Each column of our elevated track has two raking braces. This part ends a brace at the floor.

Datum: the point where the brace's axis meets the foot's top.
- Brace: square steel tube, 150 mm outside, 6 mm wall, leaning 30° from upright toward the column. Its far end is closed by the column's wall. Cut level, it covers 173 mm in the direction of lean by 150 mm.
- Floor: grouted concrete for M20 anchors.
- Room: 400 mm from the datum on every side.

If one brace took a full emergency stop, it would carry 34 kN along its axis, push or pull. That is 29 kN up or down and 17 kN sideways. Expect coolant on the floor. Yearly need: 320.

The pull matters most, because then the anchors hold the plate down while the tube lifts its middle. I choose a square of S235, 330 × 330 × 20 mm, plasma-cut and welded to the brace.

Four 22 mm holes lie at ±125 mm. They clear the tube's footprint by 38 mm in the direction of lean and 50 mm across it, measured to their centres. An M20 nut and a socket fit there. Two anchors at 7.3 kN each, on the longer lever of 50 mm, bend the 330 mm width to about 33 MPa.

The tube is closed at its far end by the column, so the last weld would trap hot air. A 12.5 mm hole in the plate's middle lets it out. The corners are rounded to 35 mm, which takes off sharp points at ankle height.

The model, in build123d:

```python
"""Brace foot. It stands on z = 0; the brief's datum is the middle of its top, at z = 20."""

from build123d import *

BRACE_FOOT = (330, 330, 20)
ADD, CUT = Mode.ADD, Mode.SUBTRACT
ON_FLOOR = (Align.CENTER, Align.CENTER, Align.MIN)
CLEAR = {3: 3.4, 6: 6.6, 8: 9, 10: 11, 12: 13.5, 14: 16, 16: 17.5, 20: 22}


def disc(d, z0, z1, on=Plane.XY, at=((0, 0),), mode=ADD, end=None):
    """Cylinders along the plane's z; with end, cones that have that diameter at z1."""
    with Locations(*[on.location * Pos(x, y, z0) for x, y in at]):
        Cone(d / 2, end / 2, z1 - z0, align=ON_FLOOR, mode=mode) if end else Cylinder(d / 2, z1 - z0, align=ON_FLOOR, mode=mode)


def outline(points, plane, r=0):
    with BuildSketch(plane) as sketch:
        Polygon(*points, align=None)
        if r:
            fillet(sketch.vertices(), r)
    return sketch.sketch


def prism(points, z0, z1, on=Plane.XY, r=0, mode=ADD):
    extrude(outline(points, on.offset(z0), r), z1 - z0, dir=on.z_dir, mode=mode)


def corners(x0, x1, y0, y1):
    return [(x0, y0), (x1, y0), (x1, y1), (x0, y1)]


def rectangle(wide, high):
    return corners(-wide / 2, wide / 2, -high / 2, high / 2)


points = rectangle(*BRACE_FOOT[:2])
thick = BRACE_FOOT[2]
drilled = [(CLEAR[20], rectangle(250, 250)), (12.5, [(0, 0)])]
r = 35
window = None

with BuildPart() as plate:
    prism(points, 0, thick, r=r)
    if window:
        prism(window, 0, thick, r=30, mode=CUT)
    for d, at in drilled:
        disc(d, 0, thick, at=at, mode=CUT)

result = plate.part
```
